Design the rear wall of a cell culture incubator's chamber; the 1 mm stainless body that it closes is 492 x 667 mm outside with 41 mm corners, and ends 23 mm ahead of the chamber's inside rear face. Seen from the front, and measured right of centre and up from the chamber floor, it holds 10 mm posts at ±140/155 and ±140/495, a 32 mm port at -195/615, a 20 mm fan sleeve at 0/570, 5 mm gas tubes at 0/335, -110/235 and -110/335, grommets for 10 mm holes at -145/445, -110/445, 70/455 and 70/110, and grommets for 24 mm holes at -60/415 and -60/75. Each post carries about 70 N to a steel wall that it meets 66 mm behind the inside rear face, and the 2,000 made a year must stand 37 °C at over 90 % humidity, 70 % ethanol and 180 °C bakes.

The posts are the hard part of this wall. Each carries 70 N across about 61 mm between two sheets, which puts roughly 70 x 61 / 2 = 2.1 N m into 1 mm metal. Flat sheet would flex there, so every post passes through a cone pressed 4 mm to the rear, 36 mm wide at its foot and 14 mm at its crown. I estimate 120 MPa at the cones against a yield of about 210 cold but only about 135 at 180 °C, still to be tested. A bake also moves each post outward by up to 0.6 mm against the cooler steel wall, which bends the cones further, so the test must include bakes.

Stainless 304 stands the damp, the ethanol and the bake. At 2,000 a year a press tool pays, so the wall is drawn as a tray 24 mm deep. Its 15 mm inside radius can be wiped, and 8 mm of straight wall beyond it puts the butt weld clear of the bend. The holes are pierced after drawing, so the draw cannot pull them out of shape. Those for welded tubes and posts are 0.2 mm oversize. The wall is electropolished after welding.

CAD program (CadQuery, mm):

```python
"""Chamber back.

The origin lies on the outer rear face at the chamber's mid-height, 332.5 mm above the chamber floor;
x points right, y up and z to the front. Heights in the lists below count from the ground, 165 mm below the chamber floor.
"""

import cadquery as cq

PAIR = (-1, 1)
T = 1
ROOM_W, ROOM_H, ROOM_R, FLOOR_Z = 490, 665, 40, 165
ROOM_Z = FLOOR_Z + ROOM_H / 2
BACK_DEEP = 24
BACK_R = 15
POST_D = 10
CONE_H = 4
BACK_CONE_D = 14
BACK_CONE_FOOT = 36
PORT_D = 32
NOZZLE_D = 5
HOUSING_D = 20
PORT, FAN = (-195, 780), (0, 735)
POSTS = [(s * 140, z) for z in (320, 660) for s in PAIR]
THERMISTORS, CUT_OUT, HEAT_PIPE = [(-110, 610), (-145, 610)], (70, 620), (70, 275)  # one thermistor controls, the other limits
CO2_PROBE, UV_LAMP = (-60, 580), (-60, 240)
NOZZLES = [(0, 500), (-110, 400), (-110, 500)]  # gas in, sample out, vent
THIN, THICK = 6, 20  # what the grommets take


def behind(spots):
    """Places of the product, as the back has them."""
    return [(x, z - ROOM_Z) for x, z in spots]


def holes(body, spots, d, reach=6):
    return body.cut(cq.Workplane("XY").pushPoints(behind(spots)).circle(d / 2).extrude(reach, both=True))


def room_block(more, deep):
    """The chamber's inside outline, larger by `more` all round."""
    return (
        cq.Workplane("XY", origin=(0, 0, T - more))
        .rect(ROOM_W + 2 * more, ROOM_H + 2 * more)
        .extrude(deep - T + more)
        .edges("|Z")
        .fillet(ROOM_R + more)
    )


def back_form(skin, deep=BACK_DEEP):
    floor = T - skin
    form = room_block(skin, deep).faces("<Z").edges().fillet(BACK_R + skin)
    for x, y in behind(POSTS):
        cone = cq.Solid.makeCone(
            BACK_CONE_FOOT / 2, BACK_CONE_D / 2, CONE_H, cq.Vector(x, y, floor), cq.Vector(0, 0, -1)
        )
        form = form.union(cq.Workplane(obj=cone))
    # foot and tip of each cone
    return (
        form.edges("%CIRCLE")
        .filter(lambda e: e.Center().z < floor + 0.01 and e.radius() < BACK_CONE_FOOT / 2 + 0.01)
        .fillet(3)
    )


BACK_HOLES = [([PORT], PORT_D + 0.2), ([FAN], HOUSING_D + 0.2), (POSTS, POST_D + 0.2), (NOZZLES, NOZZLE_D + 0.2),
              ([*THERMISTORS, CUT_OUT, HEAT_PIPE], THIN + 4), ([CO2_PROBE, UV_LAMP], THICK + 4)]

back = back_form(T).cut(back_form(0))
for spots, d in BACK_HOLES:
    back = holes(back, spots, d)

result = back
```
